On each flank of a mobile robot a cover holds three distance sensors, 120 covers a year. It closes a cut-out of 153.6 × 30.6 mm in a 3.3 mm ABS wall that is hollow along its length, at a radius of 297 mm. Measured from the cut-out's middle, an ultrasonic module sits 3.5 mm up: two 16 mm transducers 26 mm apart, standing 12 mm off their board, which has screw holes at the corners of 41 × 16.5 mm. Two infrared sensors sit 52 mm to either side along the curve and 5.5 mm down, each square to the wall there. Their fronts are 29.5 × 8.4 mm, and their ears, with holes 37 mm apart, lie 12 mm behind the lenses. The sensors must be replaceable from inside; the panel is seen by visitors indoors.

Three sensors at three angles need posts that no simple mould would release, and 120 a year justify no tool with slides. The panel is printed in PA12 and painted white.

Its back follows the 297 mm hollow with 0.15 mm for glue. A pad of 160 × 51 mm overlaps the cut-out by about 10 mm above and below, where the bond gets its area, and by 3 mm at the ends. A 153 × 30 mm spigot with 0.3 mm of play sets its place in the opening.

The pad stands 4.6 mm off the wall, and the ultrasonic board lies 12 mm behind that face, so the transducers end flush in their 16.8 mm holes. The infrared sensors look through 32 × 9 mm slots, which run out in scoops towards the panel's ends. All sensors are screwed from inside into printed posts with pilot holes, so each comes out without breaking the glue. The outer edge is rounded at 3.5 mm.

CAD program (FreeCAD, mm):

```python
"""Side panel. The origin is the cut-out's middle, on the wall's outside; y points up, z out of the wall."""

import math
import FreeCAD as App
import Part
from FreeCAD import Vector

NOSE = 344
PLAN = [(520, 6), (170, 24), (106, 45), (260, 35)]
SKIRT_Z = 28
NOSE_DRAFT, SIDE_DRAFT = 2.5, 1.2
WALL = 3.3
STEP = 5
GLUE = 0.15  # bond line under everything that is glued to the shell
PANEL_Z, PANEL_SIZE, PANEL_R, PANEL_H = 193.7, (160, 51), 14, 4.6
PANEL_SPIGOT, PANEL_SLOT, PANEL_SLOT_AT, PANEL_SCOOP = (153, 30), (32, 9), (52, -5.5), 6
SONAR_D, SONAR_PITCH, SONAR_L, SONAR_V, SONAR_HOLES = 16, 26, 12, 3.5, (41, 16.5)
IR_HOLES, IR_EAR = 37, 12  # infrared range sensor: its ears lie so far behind its lenses


def cos(degrees):
    return math.cos(math.radians(degrees))


def grid(size, at=(0, 0)):
    """The corners of a rectangle."""
    return [(at[0] + i * size[0] / 2, at[1] + j * size[1] / 2) for j in (-1, 1) for i in (-1, 1)]


def arcs():
    """The radius of each arc of the plan's quarter."""
    out, y, heading = [], -NOSE, 0
    for r, turn in PLAN + [(None, 90 - sum(turn for _, turn in PLAN))]:
        r = r or y / (cos(heading + turn) - cos(heading))
        out.append(r)
        y, heading = y - r * (cos(heading + turn) - cos(heading)), heading + turn
    return out


def draft(heading):
    return SIDE_DRAFT + (NOSE_DRAFT - SIDE_DRAFT) * cos(heading) ** 2


def lean(heading, z):
    return (z - SKIRT_Z) * math.tan(math.radians(draft(heading)))


WAIST_R = -arcs()[-1] + STEP + lean(90, PANEL_Z)  # the hollow that a side panel lies in
PANEL_SENSORS = [
    App.Placement(Vector(0, PANEL_SLOT_AT[1], WAIST_R),
                  App.Rotation(Vector(0, 1, 0), side * math.degrees(PANEL_SLOT_AT[0] / WAIST_R)))
    * App.Placement(Vector(0, 0, 0.5 - WAIST_R), App.Rotation())
    for side in (-1, 1)
]


def rounded(length, width, r, x=0, z=0):
    """The outline of a rectangle with rounded corners, its middle at x, at height z."""
    a, b = length / 2 - r, width / 2 - r
    corners = [
        Part.makeCircle(r, Vector(x + i * a, j * b, z), Vector(0, 0, 1), start, start + 90)
        for i, j, start in ((1, 1, 0), (-1, 1, 90), (-1, -1, 180), (1, -1, 270))
    ]
    edges = []
    for corner, following in zip(corners, corners[1:] + corners[:1]):
        edges += [corner, Part.makeLine(corner.valueAt(corner.LastParameter), following.valueAt(following.FirstParameter))]
    return Part.Wire(edges)


def posts(points, d, pilot, foot, top):
    """Posts for tapping screws, which come from inside."""
    part = Part.makeCompound([Part.makeCylinder(d / 2, top - foot, Vector(x, y, foot)) for x, y in points])
    holes = Part.makeCompound([Part.makeCylinder(pilot / 2, 4 * pilot, Vector(x, y, foot)) for x, y in points])
    return part, holes


IR_SCREWS = [(-IR_HOLES / 2, 0), (IR_HOLES / 2, 0)]
SONAR_SCREWS = grid(SONAR_HOLES, (0, SONAR_V))[::3]


def hollow(outline, low, high):
    """A pad that lies in the waist's hollow, between two heights over the wall."""
    base, axis = Vector(0, -PANEL_SIZE[1], WAIST_R), Vector(0, 1, 0)
    pad = Part.makeCylinder(WAIST_R - low, 2 * PANEL_SIZE[1], base, axis)
    pad = pad.cut(Part.makeCylinder(WAIST_R - high, 2 * PANEL_SIZE[1], base, axis))
    return pad.common(Part.Face(rounded(*outline, z=-30)).extrude(Vector(0, 0, 60)))


ir_post, ir_pilot = posts(IR_SCREWS, 7, 2.3, -IR_EAR, 2)
sonar_post, sonar_pilot = posts(SONAR_SCREWS, 4.6, 1.8, PANEL_H - SONAR_L, 1)

panel = hollow((*PANEL_SIZE, PANEL_R), GLUE, PANEL_H)
front = max(sorted(panel.Faces, key=lambda f: f.Area)[-2:], key=lambda f: f.CenterOfMass.z)
panel = panel.makeFillet(3.5, front.Edges)
panel = panel.fuse(hollow((*PANEL_SPIGOT, 4), -WALL - 1, 1))
panel = panel.fuse(sonar_post).removeSplitter()
panel = panel.cut(sonar_pilot)
for x in (-SONAR_PITCH / 2, SONAR_PITCH / 2):
    panel = panel.cut(Part.makeCylinder(SONAR_D / 2 + 0.4, 2 * SONAR_L, Vector(x, SONAR_V, -SONAR_L)))

for side, place in zip((1, -1), PANEL_SENSORS):
    matrix = place.toMatrix()
    panel = panel.fuse(ir_post.transformed(matrix)).removeSplitter()
    panel = panel.cut(ir_pilot.transformed(matrix))
    slot = Part.Face(rounded(*PANEL_SLOT, 2, z=-7)).extrude(Vector(0, 0, 14))
    panel = panel.cut(slot.transformed(matrix))
    scoop = Part.makeLoft([
        rounded(PANEL_SLOT[0] / 2 + more, PANEL_SLOT[1] - 0.6, 2, side * (PANEL_SLOT[0] / 4 + more / 2 - 0.5), out)
        for out, more in ((1, 0), (PANEL_H + 1, PANEL_SCOOP * 4 / 3))  # the slot runs out in a scoop
    ], True, True)
    panel = panel.cut(scoop.transformed(matrix))

result = panel.removeSplitter()
Part.show(result)
```
